The body of a 150 mm vacuum cup joins a foam ring below to a lifting stem above. Heights are measured down from the face on which the stem's hexagon sits.

- Foam ring: 146 outside, 116 bore, stuck on and centred.
- Stem: hexagon 19 across flats. Under it are a neck of 14.7 diameter, 2.5 long, carrying an O-ring 14.5 x 1.5, then a G3/8 thread down to 11.5. The stud must not stand proud inside the cup.
- A second port, G1/8, opens inside the foam's bore. It takes a fitting with a 15 mm collar, or a taper plug 8 long.
- Outside diameter 150; mass under 0.5 kg.
- Pull 2,400 N at the centre, 145 N sideways.
- Dust and damp. 1,500 a year, from a bar-turning shop.

Mass picks the material. In 6061-T6 this disc weighs about 0.43 kg, and in steel it would weigh 1.25. It is turned from bar, drilled, tapped and anodised against damp.

Underneath, a seat 146 across and 1.5 deep centres the foam inside a 2 mm lip. The centre is 13 high, so the seat's floor lies 11.5 below the top, level with the end of the stud. The rim needs no thread and is only 9 high, which saves about 110 g.

The top of the centre hole is bored to 17 for 2.5 mm. Round the 14.7 neck this leaves a gap of 1.15, which squeezes the 1.5 cord by 23%. Below it, 9 mm remain for G3/8.

The side port sits 38 from the axis. A 15 mm collar then reaches 45.5, just inside the edge of the raised flat, and stays well clear of the stem's hexagon.

CAD program (build123d, mm):

```python
"""Large disc. z runs up from the underside of the lip; the face on which the stem's hexagon sits is at z = 13."""

from types import SimpleNamespace as Sizes
from build123d import *

G1_8 = Sizes(name="G1/8", d=9.728, pitch=0.907, drill=8.8)  # ISO 228
G3_8 = Sizes(name="G3/8", d=16.662, pitch=1.337, drill=15.25)  # ISO 228
MOUTH = 0.4  # chamfer at a tapped or sealing mouth
EDGE = 0.3  # broken edge
LARGE_SEAL = Sizes(ring=14.5, neck=14.7, bore=17)
NECK_WIDTH = 2.5
SEAL_DEPTH = NECK_WIDTH
LIP = 2
SEAT_DEPTH = 1.5
PORT_RADIUS = 38
BLEND = 2  # radius at the edges of the raised flat and of the rim's top
LARGE_DISC = Sizes(d=150, rim=9, rim_chamfer=3, height=13, boss_foot=102, boss_top=94, centre=G3_8, port=G1_8, seal=LARGE_SEAL)


def from_above(z, x=0):
    return Location((x, 0, z))


def from_below(z):
    return Location((0, 0, z), (180, 0, 0))


def half_section(*corners):
    """A closed outline of (radius, z) corners, to be revolved about z; a third number rounds that corner."""
    with BuildSketch(Plane.XZ, mode=Mode.PRIVATE) as section:
        with BuildLine():
            Polyline(*[corner[:2] for corner in corners], close=True)
        make_face()
        for radius, z, blend in (corner for corner in corners if len(corner) == 3):
            fillet(section.vertices().sort_by_distance((radius, z, 0))[0], blend)
    return section.sketch


size = LARGE_DISC

r = size.d / 2
with BuildPart() as part:
    # plate, rim and raised flat
    revolve(half_section((0, 0), (r - EDGE, 0), (r, EDGE), (r, size.rim - size.rim_chamfer), (r - size.rim_chamfer, size.rim, BLEND),
                         (size.boss_foot / 2, size.rim, BLEND), (size.boss_top / 2, size.height, BLEND), (0, size.height)), Axis.Z)
    # seat of the foam ring, with a lead-in
    revolve(half_section((0, 0), (r - LIP + EDGE, 0), (r - LIP, EDGE), (r - LIP, SEAT_DEPTH), (0, SEAT_DEPTH)), Axis.Z, mode=Mode.SUBTRACT)
    # centre thread, and the bore for the stem's O-ring
    with Locations(from_below(SEAT_DEPTH)):
        CounterSinkHole(size.centre.d / 2, size.centre.d / 2 + MOUTH, counter_sink_angle=90)
    entry = (size.seal.bore if size.seal else size.centre.d) / 2
    with Locations(from_above(size.height)):
        CounterSinkHole(entry, entry + MOUTH, SEAL_DEPTH, 90)
    # side port
    if size.port:
        with Locations(from_above(size.height, PORT_RADIUS)):
            CounterSinkHole(size.port.d / 2, size.port.d / 2 + MOUTH, counter_sink_angle=90)

result = part.part
```
